After each closing, a breaker's camshaft must not swing back. A bought roller clutch with built-in needle bearings stops it, but its rollers can't run on the splined shaft itself. Design the piece between them.

- Clutch: for a 30 h6 shaft, 30 long, fixed in the frame. Its rollers and needles need a hard, ground track.
- Shaft: straight spline, six teeth, 16 root, 20 tip, 4 wide. The piece is clamped endwise between a wheel and a crank, which take their distance from it.
- The shaft may stand up to 1.5 either way along its axis from its nominal place.
- Torque: 37 N m held, about 75 as the rollers bite.
- Bearing load: a spring of 930 N pulls on the nearby crank.
- 3,000 a year.

Rollers that wedge press on narrow lines, so the track's hardness matters most. 16MnCr5, case-hardened deep and then ground to 29.99 mm, gives a hard track on a tough core. The core matters because the splined bore leaves only 5 mm of wall over the tips of the teeth.

Length follows from the float: 30 + 2 × 1.5 = 33 mm keeps the whole clutch over the race wherever the shaft stands; at either extreme only its outer 1 mm lies over a chamfer.

The bore is broached to the shaft's spline with 0.06 mm of play, so it slides on. At 75 N m the flanks carry 75,000 / (9 × 6 × 2 × 33) = 21 MPa, which is light. Grinding comes last and removes what hardening has distorted. Chamfers of 1 mm lead the race under the clutch's rollers without scraping them.

CAD program (CadQuery, mm):

```python
"""Backstop race. After a closing the camshaft swings about 85 degrees up the next charge, and the backstop's rollers hold it there. The springs turn it back with 37 N m at most, twice that as the rollers bite, and the clutch bears 90.

So the lobe never comes back under the cam roller, and the breaker is free to trip"""

import math

import cadquery as cq

SPLINE_PLAY = 0.06
CAM_SPLINE = (16, 20, 4)  # ISO 14, 6 x 16 x 20
BACKSTOP, BACKSTOP_FLOAT = (30, 37, 30), 1.5  # the right bearing is a roller clutch too, HFL3030: bore, outside, long
BACKSTOP_RACE_L = BACKSTOP[2] + 2 * BACKSTOP_FLOAT


def spline_hole(body, sizes, t):
    """ISO 14 straight spline; a tooth points along x."""
    root, tip, tooth = (size + SPLINE_PLAY for size in sizes)
    r, y = tip / 2, tooth / 2
    x = math.sqrt(r**2 - y**2)
    teeth = (
        cq.Workplane("XY")
        .moveTo(-x, -y)
        .lineTo(x, -y)
        .threePointArc((r, 0), (x, y))
        .lineTo(-x, y)
        .threePointArc((-r, 0), (-x, -y))
        .close()
        .extrude(t)
    )
    body = body.cut(cq.Workplane("XY").circle(root / 2).extrude(t))
    for angle in (0, 60, 120):
        body = body.cut(teeth.rotate((0, 0, 0), (0, 0, 1), angle))
    return body


BACKSTOP_SHAFT = BACKSTOP[0] - 0.01

race = (
    cq.Workplane("XY")
    .circle(BACKSTOP_SHAFT / 2)
    .extrude(BACKSTOP_RACE_L)
    .edges("%CIRCLE")
    .chamfer(1)
)
race = spline_hole(race, CAM_SPLINE, BACKSTOP_RACE_L)

result = race
```
